A flat cord, 13 x 0.3 mm with cores 0.05 mm thick, feeds the top of a telescopic column. A spring reel keeps it taut at 3 N. This part turns it from the reel's direction into the column, and the cord slides over it by 600 mm at every full lift.

In the column's middle plane, x is forward from its axis and z runs along it:
- The cord must leave straight up at x = -18.2. It arrives from aft, falling by 11 degrees.
- Strain in the cores: 0.25 % at most.
- The socket offers a flat face, looking down, at z = 123.5 aft of x = -34, with an M3 thread at x = -44.5. Forward of it is a slot 16 wide.
- Tubes hang to z = 120.5 between x = -30 and -26. A further tube, between -25 and -23.5, comes down to z = 125.7.
- The lift motor fills the space below z = 111.5, and aft of x = -41 below z = 114.5.

Yearly need: 300.

The cord turns through 101 degrees and rubs here on every lift, so I want a smooth, slippery curve and no moving roller. Acetal gives that without grease. All the shape but the screw's hole lies in one side view, so it is milled from 15 mm sheet, drilled across and tumbled. That leaves 0.5 mm a side in the slot. A laser would leave a tapered, ridged edge in acetal this thick, just where the cord slides. A 2 mm cutter finishes the inner corners; the 1 mm radius that it leaves there stays 0.3 mm clear of the outer tube.

The curve has a 12 mm radius: 0.05 / (2 x 12.15) is 0.2 % strain. Its lowest point is at z = 113.5, above the motor with the cord in place.

A tail 4 mm thick lies against the socket's face and takes one M3 screw through a 3.4 mm hole. Forward of it the back steps down to z = 120, half a millimetre under the tubes. A horn, 4 mm thick at its top and 2.3 mm at its root, then rises inside them to z = 125.5, so the cord is guided until it runs parallel to the column. The horn ends just below the further tube's lowest place, and 1.1 mm forward of it.

The model, in CadQuery:

```python
"""Cord shoe. It lies on its side: x is forward from the column's axis, y runs up along the column, and the column's middle plane is at z = 7.5."""

import math
import cadquery as cq

CLEAR = {3: 3.4, 4: 4.5, 5: 5.5, 6: 6.6, 8: 9}
OVERRUN = 0.5  # the room under each stage at the lowest height
TUBE = (60, 55.5, 16)
TUBE_FOOT = (120.5, 121, 126.5, 132.5)
CORD = (13, 0.3)
CORD_X = -18.2
SHOE_R, SHOE_W, SHOE_Z, SHOE_HORN, SHOE_TAIL, SHOE_SCREW_X = 12, 15, 125.5, 4, (-48, 4), -44.5  # the bend strains its 0.05 cores by 0.2 %
SHOE_X = CORD_X - CORD[1] / 2 - SHOE_R
SOCKET_RELIEF = (-34, 123.5)


def shoe_outline():
    """Seen from the side: its tail lies under the socket, its back clears the tubes' feet, and its horn stands inside them."""
    (tail, thick), roof, back = SHOE_TAIL, SOCKET_RELIEF[1], TUBE_FOOT[0] - OVERRUN
    step, face = -TUBE[0] / 2 - OVERRUN, SHOE_X + SHOE_R
    start = (SHOE_X - math.sqrt(SHOE_R**2 - (SHOE_Z - roof + thick) ** 2), roof - thick)
    return (
        cq.Workplane("XY")
        .moveTo(*start)
        .lineTo(tail, roof - thick)
        .lineTo(tail, roof)
        .lineTo(step, roof)
        .lineTo(step, back)
        .lineTo(face - SHOE_HORN, back)
        .lineTo(face - SHOE_HORN, SHOE_Z)
        .lineTo(face, SHOE_Z)
        .threePointArc((SHOE_X, SHOE_Z - SHOE_R), start)
        .close()
    )


shoe = (
    shoe_outline()
    .extrude(SHOE_W)
    .copyWorkplane(cq.Workplane("ZX", origin=(SHOE_SCREW_X, SOCKET_RELIEF[1], SHOE_W / 2)))
    .hole(CLEAR[3], SHOE_TAIL[1])
)

result = shoe
```
